When the user lets go of these hand snips, this piece has to push the two handles apart. It works round their hinge; take that axis as datum, x toward the hand.

- On the axis sits a 10 mm sleeve, 7 mm long. Between the cheeks there is 8.1 mm along the axis, and 9 mm of radius.
- Each handle is a channel. With the tool latched, the inside of its back is at x = 125, y = ±23.2.
- The blades' tails block y beyond ±7.4 from x = 22 to 40.
- The handles swing from 3° tighter than latched to 35° open.

Torque: at least 150 N·mm fully open, at most 1,500 N·mm fully shut. It must last 50,000 full strokes, lightly oiled. We build 60,000 tools a year, with one in each.

A torsion spring fits round the hinge and leaves the handles' length for its legs. I use 2.2 mm music wire, coiled and bent on a wire former, stress-relieved, blackened and oiled.

The coil has 2.57 turns at 13.4 mm mean diameter. It clears the sleeve by 0.6 mm and stands 8.0 mm high in the 8.1 mm space. Each leg is 127 mm long and toes in 12° to pass inside the blade's tail. It then bends outward 36° and back 14°, so that its end bears on the inside of the handle's back.

The long legs bend too, which softens the spring: 237,000 N·mm² / (108 + 2 × 127 / 3 mm) gives 21.5 N·mm a degree. Formed 45° wider than it sits latched, it keeps 10°, or 215 N·mm, fully open. Fully shut it gives 48 × 21.5 = 1,030 N·mm. The stress is then about 1,130 MPa with the curvature factor. Life is still to be tested.

The model, in CadQuery:

```python
"""Spring, drawn as it sits in the latched tool. Its legs are formed 45° wider apart than this."""

import math

import cadquery as cq

WIRE, COIL_R, COIL_PITCH = 2.2, 6.7, 2.25
LEG_TOE, LEG_L = 12, 35  # toed in, with room to bow past the tang
KNEE, SHIN_L, ANKLE, FOOT_L, BEND_R = 36, 30, 14, 55.4, 8
FOOT_DIP = 4  # the foot dips into the crown of the handle's back
COIL_TURN = 900 + 2 * LEG_TOE

rise = COIL_PITCH * COIL_TURN / 360


def spring_leg():
    """The upper leg, from the coil to its foot."""
    knee, shin = math.radians(KNEE), math.radians(KNEE - ANKLE)
    path = (
        cq.Workplane("XY")
        .lineTo(LEG_L, 0)
        .tangentArcPoint((BEND_R * math.sin(knee), BEND_R * (1 - math.cos(knee))))
        .polarLine(SHIN_L, KNEE)
        .tangentArcPoint(
            (
                BEND_R * (math.sin(knee) - math.sin(shin)),
                BEND_R * (math.cos(shin) - math.cos(knee)),
            )
        )
        .polarLine(FOOT_L, KNEE - ANKLE)
        .wire()
    )
    return (
        cq.Workplane("YZ")
        .circle(WIRE / 2)
        .sweep(path)
        .rotate((0, 0, 0), (1, 0, 0), -FOOT_DIP)
        .translate((0, COIL_R, rise / 2))
        .rotate((0, 0, 0), (0, 0, 1), -LEG_TOE)
    )


upper = spring_leg()
lower = upper.rotate((0, 0, 0), (1, 0, 0), 180)

helix = []
for i in range(41):
    angle = math.radians(LEG_TOE - 90 - COIL_TURN * i / 40)
    helix.append((COIL_R * math.cos(angle), COIL_R * math.sin(angle), rise * (i / 40 - 0.5)))

toe = math.radians(LEG_TOE)
coil_start = (-math.cos(toe), -math.sin(toe), 0)
coil_end = (math.cos(toe), -math.sin(toe), 0)
coil_path = cq.Workplane("XY").spline(helix, tangents=[coil_start, coil_end], scale=False)
coil = (
    cq.Workplane(cq.Plane(origin=helix[0], xDir=(0, 0, 1), normal=coil_start))
    .circle(WIRE / 2)
    .sweep(coil_path, isFrenet=True)
)

result = lower.union(coil).union(upper)
```
